Handle and wiring space of a 400 V, IP44 plug. x = 0 is the shroud floor, rearward negative.

- Front housing: flange 60.5 mm, rear face x = −3; O-ring, 2 mm cord on 53.2 mm, at x = −5.05; two-start thread 53, lead 4, x = −7.1 to −13.8. On the key's line a lug, 14 wide, rises from the flange to radius 35. Its latch tooth, 3.3 wide and up to 1.9 high, stands at radius 30.8 to 34.4; its hood, 19 wide from the tooth's stop flank and at radius 33.7 to 35, reaches back to x = −6.2. Stop against one flank, lock behind the other; a 3 mm blade releases it.
- Terminal block: 45.8 mm across. Slide heads (radius 17.5 to 20.5) end at x = −40.2; push forgotten ones shut.
- Socket lid: catches a face at x = −47, radius 35, opposite the key.
- Gland: nut thread 35 × 2, x = −65 to −84. Crown, 29.3 mm, front at x = −71, six notches 2.4 wide, must not turn. Seal foot before it, 27.4 × 2.5, squeezed 20%.

Cable pull 80 N; 200,000 a year.

Everything hangs on one moulding in flame-retardant PA6. Two side jaws form the outside. The bore narrows rearward as far as the seal's ledge, so that the threaded core can unscrew toward the collar.

The collar's 56.4 mm bore squeezes the O-ring from 2 to 1.6 mm. Its face stays 0.3 mm short of the flange, which takes up scatter in the thread's start.

A nose stops the closing turn at one flank of the tooth. Behind the other drops a pawl, 13.9 mm long and about 2 thick. It catches by 1.6 mm, which strains it about 3 × 2 × 1.6 / (2 × 13.9²) = 2.5% as it rides over. Unscrewing pushes on its end and cannot bend it aside. A heel stops it after 2.3 mm when it is pried.

Inside, a shoulder at x = −40.5 pushes open slides home. In the tail, a ledge and six splines 2 mm wide hold seal and crown; a step in the bore stops the crown and leaves the seal's foot 2 mm. The hook for the lid is a fin about 4 mm wide.

The part in CadQuery (millimetres):

```python
"""Rear housing."""

from math import radians, sqrt, tan
import cadquery as cq

draft = 0.5
play = 0.1  # a side
seam_x = -3
lug_r = 35
spigot_d = 53
spigot_x = -13.8
groove_x = -3.8
groove_l = 2.5
ring_seat_d = 56.4
thread_x = groove_x - groove_l - 0.8
collar_d, collar_x = 61, -13.2
collar_face = seam_x - 0.3  # the open seam takes the scatter of the thread's start
collar_foot = -17
rib_r, rib_h, rib_x = 1.4, 0.8, -10
body_d, body_x, wall = 51, -35.5, 2.3
neck_d, neck_flats, neck_x, run_out = 42, 38, -46, 4
bead_d, bead_x, bead_l = 45.5, -61.5, 3.5
hook_w, hook_r, hook_x, hook_tip, hook_foot = 4, 35, -47, 2, -32
gland_d = 35
gland_x = -84
gland_bore, ledge_bore, ledge_x, ledge_t = 29.6, 21, -69, 2
closing_x, closing_r = -40.5, (21.3, 19.2)  # a shoulder that pushes open slides shut
stud_d, stud_x, stud_r, nose_y = 7.4, -9.4, 34.4, -1.5
tooth_w = 3.3
backlash = 1.1
hood_r = 33.7
hood_x = -6.2
guard_x, guard_y, pocket_x, pocket_r = -11.7, 19.5, -9.7, 29.6
pawl_root = 16.8
pawl_t = (1.8, 2.2)
pawl_angle = 18
pawl_tip = nose_y + tooth_w + backlash
pawl_r = (pocket_r + 1, hood_r - 3 * play)
guard_face = hood_x - 3 * play
pawl_back = guard_face - pawl_t[1]
splines, spline_w, spline_l, spline_r = 6, 2, 4.5, 14
foot_t = 2.5
foot_squeeze = 0.5
crown_x = ledge_x - foot_t + foot_squeeze  # it only seats so far once the nut is tightened


def across(x):
    """The plane square to the axis at x."""
    return cq.Workplane("YZ", origin=(x, 0, 0))


def outline(*corners):
    """A face through the corners (x, y) or (x, y, radius)."""
    sketch = cq.Sketch().polygon([c[:2] for c in (*corners, corners[0])])
    for x, y, radius in (c for c in corners if len(c) == 3):
        corner = cq.selectors.NearestToPointSelector((x, y, 0))
        sketch = sketch.reset().vertices(corner).fillet(radius)
    return sketch.reset()


def turned(profile):
    """The solid that a half section sweeps about the axis."""
    return cq.Workplane("XY").placeSketch(profile).revolve(360, (0, 0, 0), (1, 0, 0))


def arch(inner_r, outer_r, from_y, to_y):
    """The part of a ring below the axis that lies between two upright cuts."""
    return (
        cq.Sketch()
        .push([((from_y + to_y) / 2, -outer_r)])
        .rect(to_y - from_y, 2 * outer_r)
        .reset()
        .circle(outer_r, mode="i")
        .circle(inner_r, mode="s")
    )


def rear_bore():
    """Half section of the rear housing's room, from the collar to the seal's ledge."""
    seat_x, end_x = thread_x - 3 * play, spigot_x - 3 * play
    return outline(
        (collar_face, 0), (collar_face, ring_seat_d / 2 + 0.6), (collar_face - 1, ring_seat_d / 2),
        (seat_x, ring_seat_d / 2), (seat_x, spigot_d / 2),
        (end_x, spigot_d / 2), (end_x, body_d / 2 - wall + 0.2, 0.8),
        (body_x - 0.5, body_d / 2 - wall, 4), (closing_x, closing_r[0], 0.4), (closing_x, closing_r[1], 0.3),
        (neck_x - 2.5, neck_flats / 2 - 1.9, 4),
        (bead_x - 1, neck_flats / 2 - 2.1, 1), (bead_x - 2.5, gland_bore / 2 + 0.2, 2),
        (ledge_x + ledge_t, gland_bore / 2, 0.8), (ledge_x + ledge_t, ledge_bore / 2 + 0.2, 0.6),
        (ledge_x, ledge_bore / 2), (ledge_x, 0))


bead_end = bead_x - bead_l
# Collar, body, cone, bead and threaded tail
part = turned(outline(
    (collar_face, 0), (collar_face, collar_d / 2, 0.4), (collar_x, collar_d / 2, 1.2),
    (collar_foot, body_d / 2, 0.8), (body_x, body_d / 2, 6), (neck_x, neck_d / 2 + play),
    (neck_x - run_out, neck_flats / 2 - 0.5), (bead_x + run_out / 2, neck_flats / 2 - 0.5),
    (bead_x, neck_d / 2 + play), (bead_x, bead_d / 2, 1.6), (bead_end, bead_d / 2, 1.6),
    (bead_end, gland_d / 2), (gland_x, gland_d / 2, 0.6), (gland_x, 0)))

# Hexagonal neck with round corners; the side flats lean 1 degree for draft
flat, corner = neck_flats / 2, neck_flats / sqrt(3)
ridge = flat + corner / 2 * tan(radians(1))
neck = (
    across(neck_x)
    .polyline([(ridge, 0), (flat, corner / 2), (0, corner), (-flat, corner / 2), (-ridge, 0),
               (-flat, -corner / 2), (0, -corner), (flat, -corner / 2)])
    .close()
    .extrude(bead_x - neck_x)
    .intersect(across(neck_x).circle(neck_d / 2).extrude(bead_x - neck_x))
)
part = part.union(neck)

# Grip ribs on the collar, a quarter turn apart; the pawl's guard stands for the fourth
rib_y = collar_d / 2 + rib_h - rib_r
rib = (
    cq.Workplane("XY")
    .polyline([(collar_face - 0.5, rib_y), (collar_face - 0.5, rib_y + rib_r), (rib_x, rib_y + rib_r),
               (rib_x - 1.5, rib_y + 0.4), (rib_x - 1.5, rib_y)])
    .close()
    .revolve(360, (0, rib_y, 0), (1, rib_y, 0))
)
for angle in (45, 135, 225):
    part = part.union(rib.rotate((0, 0, 0), (1, 0, 0), angle))

# Hook for the socket's lid, opposite the key
tip, foot = (hook_x + hook_tip, hook_r), (hook_foot, body_d / 2 - 0.5)
hook_foot_w = hook_w + 0.4
hook_top_w = hook_foot_w - 2 * hook_r * tan(radians(1))
hook_sides = (
    across(hook_x)
    .polyline([(-hook_foot_w / 2, flat), (hook_foot_w / 2, flat),
               (hook_top_w / 2, flat + hook_r), (-hook_top_w / 2, flat + hook_r)])
    .close()
    .extrude(hook_foot - hook_x)
)
hook = (
    cq.Workplane("XZ")
    .moveTo(*tip)
    .lineTo(hook_x, hook_r)
    .lineTo(hook_x, flat)
    .lineTo(hook_foot, flat)
    .lineTo(*foot)
    .radiusArc(tip, 14)
    .close()
    .extrude(hook_w, both=True)
    .intersect(hook_sides)
    .edges("not %LINE")
    .fillet(0.6)
)
part = part.union(hook)

# Cored stud, and its nose that stops the closing turn
stud = (
    cq.Workplane("XY", origin=(stud_x, nose_y - 1, -ring_seat_d / 2))
    .circle(stud_d / 2)
    .extrude(ring_seat_d / 2 - stud_r, taper=6)
    .faces("<Z")
    .edges()
    .fillet(1)
)
nose_l, nose_w = collar_face - stud_x, 2.8
nose = (
    cq.Workplane("XY", origin=(collar_face - play - nose_l / 2, nose_y + 0.05 - nose_w / 2, -ring_seat_d / 2))
    .placeSketch(cq.Sketch().rect(nose_l, nose_w).vertices().fillet(0.3).reset())
    .extrude(ring_seat_d / 2 - stud_r, taper=1)
)
part = part.union(stud).union(nose)

# Guard, whose pocket the lug and its hood shut
guard_w = guard_y - nose_y + 1
guard_sides = (
    cq.Workplane("XY", origin=(collar_x / 2, nose_y - 1 + guard_w / 2, -body_d / 2 + wall * 2))
    .rect(-collar_x, guard_w)
    .extrude(-lug_r / 2, taper=1)
)
guard = turned(outline(
    (guard_face, pocket_r), (guard_face - play, stud_r), (guard_x + 0.3, stud_r, 1),
    (guard_x, pocket_r))).intersect(guard_sides)
part = part.union(guard)
for x, y in ((pawl_back - play, pawl_tip - 1.5), (pocket_x, pawl_tip + 4)):
    part = part.cut(across(x).placeSketch(arch(pocket_r, lug_r, y, pawl_root)).extrude(-x))
stud_core = (
    cq.Workplane("XY", origin=(stud_x, nose_y - 1, -stud_r))
    .circle(stud_d / 2 - 2.2)
    .extrude(stud_r - collar_d / 2, taper=1)
)
part = part.cut(stud_core)

# Pawl: unscrewing loads it end-on and holds it in; its heel meets the guard if pried too far
pawl = (
    cq.Workplane("XY", origin=(0, 0, -lug_r))
    .placeSketch(outline(
        (collar_face, pawl_tip), (guard_face - play, pawl_root), (pocket_x, pawl_root),
        (pawl_back, pawl_root - 0.3, 0.7), (collar_face - pawl_t[0] - 0.6, pawl_tip + 2.5),
        (guard_face, pawl_tip + 1), (guard_face, pawl_tip)))
    .extrude(lug_r / 2, both=True)
    .intersect(across(pocket_x).placeSketch(arch(*pawl_r, 0, guard_y)).extrude(-pocket_x))
)
part = part.union(pawl)

# Room for the terminals and cores
part = part.cut(turned(rear_bore()))

# Recess for the seal's foot, and the crown's splined seat, which limits its squeeze
part = part.cut(across(ledge_x).circle(spline_r - play).extrude(crown_x - ledge_x))
part = part.cut(across(crown_x).circle(gland_bore / 2).extrude(gland_x - crown_x, taper=-draft))
part = part.union(
    across(crown_x)
    .polarArray(spline_r + 1, 90, 360, splines)
    .rect(2, spline_w)
    .extrude(-spline_l)
)

# In the piece's own frame the pawl lies level
result = part.rotate((0, 0, 0), (1, 0, 0), -pawl_angle)
```
